- Caps the outer end of an umbrella rib and holds the canopy's rim to it. The end must be blunt, since it passes at eye height.
- Datum: the rib's end. The rib is a steel U, 2.5 mm wide and 2.3 mm high, with its middle line as axis. It points 58° below level.
- Two PP film panels meet in a ridge above the rib. Their underside is 2.5 mm above the axis at the ridge and falls away by about 10° to each side. They can be welded from 15 to 9 mm inward of the datum.
- A folded fabric tape covers the film from 8 to 2 mm inward of the datum, and is to be sewn to the tip.
- The bent rib springs back with about 1.5 N, square to its length.
- The canopy is made up first, and the ribs go in afterwards.
- 3.2 million a year, outdoors.

Film of PP welds best to PP, so the tip is moulded in that. It lies in the parting plane, and one slide forms the socket.

The socket is 15 mm deep and 0.08 mm smaller than the rib in both directions. The rib is pressed in last and grips by itself. The body is 4.6 mm across there, which leaves about 0.65 mm of wall at the socket's corners.

On its first 6 mm the body carries a small roof whose two faces follow the panels, so each weld lies flat. The tape begins just beyond it. A 1.0 mm eye for the sewing thread crosses the body 2 mm past the rib's end, in solid plastic.

From there the tip narrows to about 3.8 mm and ends in a ball of 5.2 mm, which leaves no sharp point. The whole piece is 28 mm long.

The part in CadQuery (millimetres):

```python
"""Tip. Pressed on the rib. Two panels are welded on its roof, and the binding is sewn through its eye.

Z runs outward from the socket's mouth, so the rib's end, the brief's datum, lies at Z = 15. The roof is on the -X side.
"""

import math
import cadquery as cq

RIBS = 16
PITCH = 360 / RIBS
RIB_SLOPE, RIB_LEGS = -10, [(87, 580, -15), (10, 400, -24), (2, 800, -9), (31, 0, 0)]  # straight, then radius and angle of the bend
RIB_W = 2.5
RIB_H = 2.3
TIP_D = 4.6
TIP_NECK = 3.6
TIP_BALL = 5.2
TIP_L = 28
TIP_COLLAR, TIP_SOCKET, TIP_GRIP, TIP_EYE, TIP_EYE_D = 6, 15, 0.08, 17, 1
BINDING_T = 0.2

TIP_SLOPE = RIB_SLOPE + sum(angle for _, _, angle in RIB_LEGS)

ridge, half, ball = TIP_D / 2 + BINDING_T, 0.4 * TIP_D, TIP_L - TIP_BALL / 2
eaves = ridge - half * math.tan(math.radians(PITCH / 2)) * math.sin(math.radians(-TIP_SLOPE))

body = (
    cq.Workplane("XZ")
    .polyline([(0, 0), (TIP_D / 2, 0), (TIP_D / 2, TIP_SOCKET), (TIP_NECK / 2, ball), (0, ball)])
    .close()
    .revolve(360, (0, 0), (0, 1))
)
collar = (
    cq.Workplane("XY")
    .polyline([(0, -half), (0, half), (-eaves, half), (-ridge, 0), (-eaves, -half)])
    .close()
    .extrude(TIP_COLLAR)
)
knob = cq.Workplane("XY", origin=(0, 0, ball)).sphere(TIP_BALL / 2)
socket = cq.Workplane("XY").box(
    RIB_H - TIP_GRIP, RIB_W - TIP_GRIP, TIP_SOCKET, centered=(True, True, False)
)
eye = cq.Workplane("XZ", origin=(0, 0, TIP_EYE)).circle(TIP_EYE_D / 2).extrude(TIP_D, both=True)

result = body.union(collar).union(knob).cut(socket).cut(eye)
```
